On the far side of a robot's lower arm, a levelling plate turns freely about the elbow axis. Design the stub shaft that carries it.

The arm's machined face is the datum, outward positive. The face has a 206 mm H7 opening and eight M8 threads, 18 deep, on a 226 mm circle. The plate's hub begins at 18 mm. In it run two tapered roller bearings, 60 x 95 x 23, with a 14 mm spacer between them, from 28 to 88 mm. A washer on the stub's end must clamp their inner rings. A lip seal for a 72 mm shaft runs from 19 to 27 mm.

In an emergency stop one rod loads the plate with an estimated 40 kN at +39 mm, and another with 16 kN at -149 mm. Take their bending as adding up. The hall is dusty. 360 are needed each year.

The shape is a wide, thin flange with a short thick shaft. Turned from 250 mm bar, most of the metal would become chips, so I cast it in ductile iron and turn it to size.

A 5 mm spigot centres it in the 206 mm opening. The flange is 246 mm across and 14 thick, which leaves 4 mm to the plate's hub. Its eight M8 screws are countersunk, so no head stands in that gap.

The shaft starts at 72 mm, where the seal runs, and steps down to 60 mm. The step is the shoulder for the first bearing. The bending there is 40 kN x 11 mm + 16 kN x 177 mm = 3.3 kN m, or 154 N/mm² on the 60 mm journal, below the yield of ductile iron.

The flange is loaded harder. At the middle of its thickness, spigot included, the moment is 40 kN x 34.5 mm + 16 kN x 153.5 mm = 3.8 kN m. As a disc 19 mm thick, held at a radius of 103 mm, it sees 220 to 250 N/mm² round the shaft, depending on how stiffly its rim is held. The softest ductile irons yield at 220 to 250, so the casting must be EN-GJS-500-7, which yields at about 320.

If the shaft's two inner corners were sharp, a crack would start there. So the corner at the flange has a 3 mm radius, which ends 1 mm short of the plate's hub, and the one at the bearing's shoulder has 1 mm, which the ring's own rounded corner clears.

The journal is a sliding fit, so the rings can be drawn up. It ends 0.3 mm short of the last ring, so the washer, on an M12 screw, clamps the bearings and not the shaft.

The part in CadQuery (millimetres):

```python
"""Elbow stub. Z points outward from the arm, whose machined face lies at z = 246."""

import math
import cadquery as cq

HEAD_BACK_Y = 246
PLATE_Y = 264
PITCH = {3: 0.5, 4: 0.7, 5: 0.8, 6: 1, 8: 1.25, 10: 1.5, 12: 1.75, 16: 2, 20: 2.5}
CORE_DRILL = {3: 2.5, 4: 3.3, 5: 4.2, 6: 5, 8: 6.8, 10: 8.5, 12: 10.2, 16: 14, 20: 17.5}
CLEAR = {3: 3.4, 4: 4.5, 5: 5.5, 6: 6.6, 8: 9, 10: 11, 12: 13.5, 16: 17.5, 20: 22}
SINK = {5: 11.2, 8: 17.92, 12: 26.88}  # countersinks for ISO 10642
POINT = 0.5 / math.tan(math.radians(59))  # length of a drill's point, in diameters

HEAD_OPENING = 206
HEAD_BOLT_R = 113
PLATE_HUB_Y = (PLATE_Y, PLATE_Y + 80)
PLATE_BEARING = (60, 95, 23)
PLATE_SPACING = 14
PLATE_BEARING_Y = PLATE_HUB_Y[0] + 10
SLIP = 0.015
EASY = 0.01
STUB_FLANGE_Y, STUB_END_Y = HEAD_BACK_Y + 14, PLATE_BEARING_Y + 2 * PLATE_BEARING[2] + PLATE_SPACING

spigot_r = HEAD_OPENING / 2 - SLIP
journal_r = PLATE_BEARING[0] / 2 - EASY
end = STUB_END_Y - 0.3

# half section (r, z)
piece = (
    cq.Workplane("XZ")
    .moveTo(0, HEAD_BACK_Y - 5)
    .lineTo(spigot_r - 1, HEAD_BACK_Y - 5)
    .lineTo(spigot_r, HEAD_BACK_Y - 4)
    .lineTo(spigot_r, HEAD_BACK_Y)
    .lineTo(123 - 0.5, HEAD_BACK_Y)
    .lineTo(123, HEAD_BACK_Y + 0.5)
    .lineTo(123, STUB_FLANGE_Y - 0.5)
    .lineTo(123 - 0.5, STUB_FLANGE_Y)
    # the inner corners at the flange and at the bearing's shoulder are rounded
    .lineTo(36 + 3, STUB_FLANGE_Y)
    .tangentArcPoint((36, STUB_FLANGE_Y + 3), relative=False)
    .lineTo(36, PLATE_BEARING_Y - 1)
    .lineTo(36 - 1, PLATE_BEARING_Y)
    .lineTo(journal_r + 1, PLATE_BEARING_Y)
    .tangentArcPoint((journal_r, PLATE_BEARING_Y + 1), relative=False)
    .lineTo(journal_r, end - 2)
    .lineTo(journal_r - 2, end)
    .lineTo(0, end)
    .close()
    .revolve(360, (0, 0, 0), (0, 1, 0))
)

# screws
piece = (
    piece.copyWorkplane(cq.Workplane("XY", origin=(0, 0, STUB_FLANGE_Y)))
    .polarArray(HEAD_BOLT_R, 180 / 8, 360, 8)
    .cskHole(CLEAR[8], SINK[8], 90)
)

# end screw
thread_depth = 26
drilled_depth = thread_depth + math.ceil(2.5 * PITCH[12])
end_screw = (
    cq.Workplane("XZ", origin=(0, 0, end))
    .polyline([
        (0, 0),
        (12 / 2, 0),
        (12 / 2, -thread_depth),
        (CORE_DRILL[12] / 2, -thread_depth),
        (CORE_DRILL[12] / 2, -drilled_depth),
        (0, -drilled_depth - CORE_DRILL[12] * POINT),
    ])
    .close()
    .revolve(360, (0, 0, 0), (0, 1, 0))
)

result = piece.cut(end_screw)
```
